Fixed body of a motorized rotary stage, 400 a year, no casting tools. Millimetres from the table axis; z=0 faces the table.
- Mounting face z=27, parallel to the table within 0.05. M3 bolts at (16,16), (-16,16), (16,-16), entering past a 39 table.
- Two 28x7 bearings, 0.5 spacer, starting at z=8; M30x1 ring above.
- Screw along x at y=-33.5, z=12.4. Its 28-wide block seats at x=-25: 10.9 key, four M3 at ±9,±7.5.
- Rail 5 wide, y=-23, seat z=23.6, x=-18…12.5; M2 at x=-8.1, 6.9.
- Guide block and carrier sweep x=-17.8…12.4, y=-44…-17, z=3…22.1; below y=-22.5 to x=13.6. The 12 nut reaches x=15.6, the screw x=17.3.
- Lever: z=0.3…2.8, ±9.8°, radius 45; 10 wide, below y=-32 with a finger out to x=11.1, which swings to x=18.2. Spring: y=-46…-37, z≤6.4.
- Flag screws: radius 13.7…17.8 about -x, z≤0.6.
- Lid: M2 at (17.1,-21.3), (-21,-21.7), (-21,-45.3).
- Sensor posts: M2.5 at x=-19.5, y=±11.5, z=9.75.

Parallelism and the missing casting tools both point to a 6061-T6 block, milled in three set-ups and anodised. The bearing seat and the mounting face are cut in the first one, so they stay square to each other. The M30 thread is turned afterwards and runs out into a 2 mm relief.

The drive sits in a pocket 22.6 mm deep. A channel 1 mm deeper carries the rail, and the step between them is the edge that sets the rail parallel to the screw. Corners of 3.25 mm let a 6 mm cutter reach the floor, which is 3.4 mm thick under the rail. Beside the bolt at (16,-16) a corner is bevelled, but the channel's end leaves only 0.4 mm to the counterbore. The thinnest wall toward the bearings is 1.1 mm, at the thread relief.

An 11 mm slot, open toward the table, lets the assembled screw drop in. Shallow bays clear the lever, the spring and the flag's screws.

CAD program (CadQuery, mm):

```python
"""Housing. The solid's z = 0 is the face toward the table, as in the brief.

HEIGHT, SCREW_Z, BEARING_Z and POST_Z count from the table's own face, 8 mm lower.
"""

import math
import cadquery as cq

HEIGHT = 35                                # table face to mounting face
SCREW_Y, SCREW_Z = -33.5, 20.4             # axis of the ball screw; z from the table's own face
PITCH = {2: 0.4, 2.5: 0.45, 3: 0.5}
COUNTERBORE = {2.5: 4.8, 3: 5.8}
DRILL_POINT = 140
EDGE, SMALL_EDGE, LEAD_IN = 0.4, 0.2, 0.3
BEARING_D = 28
BEARING_Z = 16                             # the housing's shoulder
RACE_BORE = 25.5
RING_D = 30
HOUSING_T, HOUSING_HALF, DRIVE_W, DRIVE_X = 27, 19.5, 28, -25
HOUSING_Z = HEIGHT - HOUSING_T
DRIVE_NEAR, DRIVE_FAR = SCREW_Y + DRIVE_W / 2, SCREW_Y - DRIVE_W / 2
STEP_R, CORNER, BASE_EDGE = 1, 0.5, 0.6
BOLT_SQUARE, BOLT_D, BOLT_SINK = 32, 3.5, 6.5                                            # for three M3 x 25 bolts, supplied loose
BOLTS = [(BOLT_SQUARE / 2 * i, BOLT_SQUARE / 2 * j) for i, j in ((1, 1), (-1, 1), (1, -1))]
RING_THREAD_L, RING_RELIEF_W, RING_RELIEF_D = 4, 2, 30.2                                 # full thread down to a relief
POCKET_R, POCKET_DEPTH, CHANNEL_DEPTH = 3.25, 22.6, 23.6                                 # the step between the depths is the rail's datum edge
POCKET_LEFT, POCKET_RIGHT, POCKET_NEAR, POCKET_FAR, POCKET_BEVEL = -18.3, 17.6, -16.2, -45.7, 9.3
CHANNEL_RIGHT, CHANNEL_END_W, CHANNEL_END_Y = 12.85, 6.8, (-29, -14)                     # its ends are widened for the corners of rail and block
BAY_HALF, BAY_NEAR, BAY_DEPTH = 11, -2, 3.5                                              # room for the lever
FLAG_BAY_X, FLAG_BAY_HALF, FLAG_BAY_DEPTH = (-18.3, -5), 8.5, 1.2                        # room for the flag's screws
SPRING_BAY_RIGHT, SPRING_BAY_Y, SPRING_BAY_DEPTH = 18.5, (-46.3, -28), 6.5               # room for the spring and the lever's finger
SLOT_W = 11                                # the ball screw drops in here
STUD_DX, STUD_DY = 9, 7.5                  # standoffs and block screw, from the screw axis
POST_Y, POST_Z, POST_TAP = 11.5, 17.75, 6
LID_TAP = 3.6
LID_SCREWS = [(17.1, -21.3), (-21, -21.7), (-21, -45.3)]
RAIL_X, RAIL_Y, RAIL_PITCH = -0.6, -23, 15
RAIL_W = 5
RAIL_SCREWS = [(RAIL_X + i * RAIL_PITCH / 2, RAIL_Y) for i in (-1, 1)]


def tap_drill(m):
    return round(m - PITCH[m], 2)


def core_depth(m, depth):
    """The core hole goes on under the tap."""
    return round(depth + 1.5 * PITCH[m] + 0.05, 2)


def point_length(d):
    return d / 2 / math.tan(math.radians(DRILL_POINT / 2))


def turned(profile):
    """A profile of (radius, z) revolved about z."""
    return cq.Workplane("XZ").polyline(profile).close().revolve(360, (0, 0), (0, 1))


def tapped_holes(workplane, m, depth):
    """Blind metric threads over their core holes, along the normal from the workplane's points."""
    core, floor = tap_drill(m), core_depth(m, depth)
    hole = turned([(0, 0), (m / 2, 0), (m / 2, depth), (core / 2, depth), (core / 2, floor), (0, floor + point_length(core))]).val()
    return workplane.eachpoint(lambda loc: hole.moved(loc), True)


def rectangle(x0, x1, y0, y1):
    return [(x0, y0), (x1, y0), (x1, y1), (x0, y1)]


HOUSING_OUTLINE = [
    (DRIVE_X + CORNER, DRIVE_FAR), (HOUSING_HALF - CORNER, DRIVE_FAR), (HOUSING_HALF, DRIVE_FAR + CORNER),
    (HOUSING_HALF, HOUSING_HALF - CORNER), (HOUSING_HALF - CORNER, HOUSING_HALF),
    (-HOUSING_HALF + CORNER, HOUSING_HALF), (-HOUSING_HALF, HOUSING_HALF - CORNER), (-HOUSING_HALF, DRIVE_NEAR),
    (DRIVE_X + CORNER, DRIVE_NEAR), (DRIVE_X, DRIVE_NEAR - CORNER), (DRIVE_X, DRIVE_FAR + CORNER)]
POCKET = [
    (POCKET_LEFT, POCKET_FAR), (POCKET_RIGHT, POCKET_FAR), (POCKET_RIGHT, POCKET_NEAR - POCKET_BEVEL),
    (POCKET_RIGHT - POCKET_BEVEL, POCKET_NEAR), (POCKET_LEFT, POCKET_NEAR)]
CHANNEL = rectangle(POCKET_LEFT, CHANNEL_RIGHT, RAIL_Y - RAIL_W / 2, POCKET_NEAR)
CHANNEL_ENDS = [rectangle(x, x + CHANNEL_END_W, *CHANNEL_END_Y) for x in (POCKET_LEFT, CHANNEL_RIGHT - CHANNEL_END_W)]
LEVER_BAY = rectangle(-BAY_HALF, BAY_HALF, RAIL_Y, BAY_NEAR)
FLAG_BAY = rectangle(*FLAG_BAY_X, -FLAG_BAY_HALF, FLAG_BAY_HALF)
SPRING_BAY = rectangle(POCKET_LEFT, SPRING_BAY_RIGHT, *SPRING_BAY_Y)
SEAT_MOUTH = HOUSING_T - RING_THREAD_L - RING_RELIEF_W

shoulder = BEARING_Z - HOUSING_Z
housing = (
    cq.Workplane("XY")
    .polyline(HOUSING_OUTLINE).close()
    .extrude(HOUSING_T)
    .edges(cq.selectors.NearestToPointSelector((-HOUSING_HALF, DRIVE_NEAR, HOUSING_T / 2))).fillet(STEP_R)
    .faces("<Z").edges().chamfer(EDGE)
    .faces(">Z").edges().chamfer(BASE_EDGE)
)

# bearing seat 28 H7 under the retaining ring's thread
housing = housing.cut(turned([
    (0, 0), (RACE_BORE / 2, 0), (RACE_BORE / 2, shoulder), (BEARING_D / 2, shoulder),
    (BEARING_D / 2, SEAT_MOUTH - LEAD_IN), (BEARING_D / 2 + LEAD_IN, SEAT_MOUTH), (RING_RELIEF_D / 2, SEAT_MOUTH),
    (RING_RELIEF_D / 2, HOUSING_T - RING_THREAD_L), (RING_D / 2, HOUSING_T - RING_THREAD_L),
    (RING_D / 2, HOUSING_T - SMALL_EDGE), (RING_D / 2 + SMALL_EDGE, HOUSING_T), (0, HOUSING_T)]))

for corners, depth in ((POCKET, POCKET_DEPTH), *[(part, CHANNEL_DEPTH) for part in (CHANNEL, *CHANNEL_ENDS)],
                       (LEVER_BAY, BAY_DEPTH), (FLAG_BAY, FLAG_BAY_DEPTH), (SPRING_BAY, SPRING_BAY_DEPTH)):
    housing = housing.cut(
        cq.Workplane("XY").polyline(corners).close().extrude(depth).edges("|Z").fillet(POCKET_R))

bolts = cq.Workplane("XY").pushPoints(BOLTS)
housing = housing.cut(bolts.circle(BOLT_D / 2).extrude(HOUSING_T))
housing = housing.cut(bolts.circle(COUNTERBORE[3] / 2).extrude(BOLT_SINK))
housing = housing.cut(
    cq.Workplane("XY", origin=(0, 0, CHANNEL_DEPTH))
    .pushPoints(RAIL_SCREWS).circle(1).extrude(HOUSING_T - CHANNEL_DEPTH))                      # M2
housing = housing.cut(tapped_holes(cq.Workplane("XY").pushPoints(LID_SCREWS), 2, LID_TAP))

drive_origin = (DRIVE_X, SCREW_Y, SCREW_Z - HOUSING_Z)
housing = housing.cut(
    cq.Workplane("YZ", origin=drive_origin)
    .center(0, -SCREW_Z / 2).slot2D(SCREW_Z + SLOT_W, SLOT_W, 90).extrude(POCKET_LEFT - DRIVE_X))
housing = housing.cut(
    cq.Workplane("YZ", origin=drive_origin)
    .rarray(2 * STUD_DX, 2 * STUD_DY, 2, 2).circle(1.5).extrude(POCKET_LEFT - DRIVE_X + POCKET_R))             # M3
posts = cq.Workplane("YZ", origin=(-HOUSING_HALF, 0, POST_Z - HOUSING_Z)).pushPoints([(-POST_Y, 0), (POST_Y, 0)])
housing = housing.cut(tapped_holes(posts, 2.5, POST_TAP))

result = housing
```
